An infrared receiver under a circuit board should see only what lies straight below a flying toy, not stray light inside the pod. Design its cover. Datum: the board's underside and the lens axis, with x away from the leads.

- Receiver body: 6.95 x 5 mm, 2.8 mm deep, touching the board, from x = -4.55 to 2.4.
- Lens: a half ball of 4 mm on the underside.
- Three leads pass up through the board at x = -6, 2.54 mm apart, on pads of 1.8 mm.
- The board's copper blocks light from above.
- The cover goes on after soldering and bears no load but its own weight, while the toy spins at about 950 rpm.
- Mass matters.
- One per toy, 200,000 a year.

Light must be stopped on every side but one, so this is a black box with an open top that the board closes. PA6 coloured with carbon black stops infrared at a wall of 0.6 mm, and moulding suits a part this small and numerous. The order must name carbon black, as black dyes can let infrared through.

The pocket follows the receiver with 0.15 mm a side. It widens to 7.5 mm at the leads and runs to x = -7.2, so that its rim can be glued flat on the board outside the solder pads. The pads span 6.9 mm and reach x = -6.9. The cover can shift by 0.15 mm and turn a little, so a pocket of just their size could put the rim onto the solder; this one has 0.3 mm to spare on each of the three sides round them.

Below the lens a snout 2.5 mm long, with a 4.3 mm bore, ends 1.2 mm beyond the lens and cuts off light from the side. The whole part is 6 mm high.

The halves of the mould part at the open top. The core forms the pocket and runs on through the snout. To release, the box's walls taper by 0.6 degrees and the snout's outside by 1 degree. The bore is 3.1 mm long and would drag on the core if it were straight, so it tapers by 0.6 degrees too, from 4.3 mm at its mouth to 4.36 mm at the pocket's floor.

The part in build123d (millimetres):

```python
"""Receiver hood. Black, and shut above by the board's copper, it lets the receiver see only downward.

The origin lies on the lens axis, 2.8 mm below the board's underside, and z points up to the board."""

import math
from build123d import *

DRAFT, RIB_DRAFT = 1, 0.6
ROOT_R = 0.3  # on the upright corners, inside and outside
FIT = 0.1  # clearance under the receiver; its sides get half as much again
RECEIVER_W = 5
RECEIVER_T = 2.8
LENS_D = 4
LENS_X = 2.4
RECEIVER_LEAD_X = -6
RECEIVER_LEAD_L = 2
RECEIVER_PITCH = 2.54
RECEIVER_PAD_D = 1.8
RECEIVER_PAD_GAP = 0.3  # keeps the rim off the solder when the hood shifts or turns
HOOD_WALL, SNOUT_L = 0.6, 2.5
HANGING = (Align.CENTER, Align.CENTER, Align.MAX)


def lean(height, angle=DRAFT):
    return height * math.tan(math.radians(angle))


def hood_pocket(wall=0):
    """The outline round the receiver's body and the pads of its leads."""
    gap, pad_gap = 1.5 * FIT + wall, RECEIVER_PAD_GAP + wall
    with BuildSketch() as outline:
        with Locations((LENS_X + gap, 0)):
            Rectangle(LENS_X - RECEIVER_LEAD_X + gap, RECEIVER_W + 2 * gap, align=(Align.MAX, Align.CENTER))
        with Locations((RECEIVER_LEAD_X - RECEIVER_PAD_D / 2 - pad_gap, 0)):
            Rectangle(RECEIVER_PAD_D / 2 + RECEIVER_LEAD_L + pad_gap + wall, 2 * RECEIVER_PITCH + RECEIVER_PAD_D + 2 * pad_gap, align=(Align.MIN, Align.CENTER))
        fillet(outline.vertices(), ROOT_R)
    return outline.sketch


bore_r = LENS_D / 2 + 1.5 * FIT
with BuildPart() as hood:
    with BuildSketch(Plane.XY.offset(RECEIVER_T)):
        add(hood_pocket(HOOD_WALL))
    extrude(amount=-RECEIVER_T - FIT - HOOD_WALL, taper=RIB_DRAFT)
    with BuildSketch(Plane.XY.offset(RECEIVER_T)):
        add(hood_pocket())
    extrude(amount=-RECEIVER_T - FIT, taper=RIB_DRAFT, mode=Mode.SUBTRACT)
    with Locations((0, 0, -FIT - HOOD_WALL)):
        Cone(bore_r + HOOD_WALL, bore_r + HOOD_WALL + lean(SNOUT_L), SNOUT_L, align=HANGING)
    with Locations((0, 0, -FIT)):  # the bore widens toward the pocket, to let go of the core
        Cone(bore_r, bore_r + lean(HOOD_WALL + SNOUT_L, RIB_DRAFT), HOOD_WALL + SNOUT_L, align=HANGING, mode=Mode.SUBTRACT)

result = hood.part
```
